- Plug-in end of a bent welding torch neck. It carries 350 A, shielding gas and a 3.5 mm wire liner from the torch holder.
- Datum: the end face of the holder's nose; up is into the holder.
- Holder: 16 mm bore, 15 mm deep. From 5 mm up, a 3 mm key stands in to 6.3 mm from the axis.
- Union nut: M22 x 1, with 21 mm clear inside. It must draw this piece against the datum face, pressing from 4 mm below. Its tail bore is 17.5 mm.
- Neck: copper tube, 14 mm outside, permanently joined on. An insulating sleeve 17 mm across follows below.
- The bend must point the same way after every change of neck.
- Hot; 300 a year.

The piece has to conduct, plug in and out, and take a brazed joint. Free-cutting brass does all three and turns quickly from bar.

The plug is 15.96 mm across and 14 mm long, so it stops 1 mm short of the holder's floor and the collar seats first. That collar, 20.6 mm across and 4 mm thick, is what the nut pulls up. With an 8 mm bore the plug keeps about 144 mm² beside its keyway, or 2.4 A/mm², and gas flows freely round the liner.

A 3 mm keyway, its floor 6 mm from the axis, fixes the direction. The neck is silver-brazed in a jig with its bend in the keyway's plane.

Below, a recess 14.1 mm wide and 8 deep takes the copper tube. The tail round it is 17 mm, flush with the insulating sleeve, and passes the nut.

The model, in CadQuery:

```python
"""Neck socket."""

import cadquery as cq

FIT = 0.04
LEAD = 0.6  # lead-in chamfer

NECK_D = 14
NECK_SLEEVE_D = 17
SOCKET_PLUG, SOCKET_KEY, SOCKET_COLLAR, SOCKET_LONG, SOCKET_DEEP = (16, 14), 3, 4, 10, 8
SOCKET = [
    (4, SOCKET_PLUG[1]),
    (SOCKET_PLUG[0] / 2 - FIT / 2 - LEAD, SOCKET_PLUG[1]),
    (SOCKET_PLUG[0] / 2 - FIT / 2, SOCKET_PLUG[1] - LEAD),
    (SOCKET_PLUG[0] / 2 - FIT / 2, 0),
    (10.3, 0),
    (10.3, -SOCKET_COLLAR),
    (NECK_SLEEVE_D / 2, -SOCKET_COLLAR),
    (NECK_SLEEVE_D / 2, -SOCKET_LONG),
    (NECK_D / 2 + 0.05, -SOCKET_LONG),
    (NECK_D / 2 + 0.05, SOCKET_DEEP - SOCKET_LONG),
    (4, SOCKET_DEEP - SOCKET_LONG),
]

# brazed in a jig, in the plane of the bend
SOCKET_KEYWAY = (
    cq.Workplane("YZ", origin=(6, 0, (4 + SOCKET_PLUG[1] + 2) / 2))
    .slot2D(SOCKET_PLUG[1] + 2 - 4 + SOCKET_KEY, SOCKET_KEY, 90)
    .extrude(2.5)
)

result = (
    cq.Workplane("XZ")
    .polyline(SOCKET)
    .close()
    .revolve(360, (0, 0, 0), (0, 1, 0))
    .cut(SOCKET_KEYWAY)
)
```
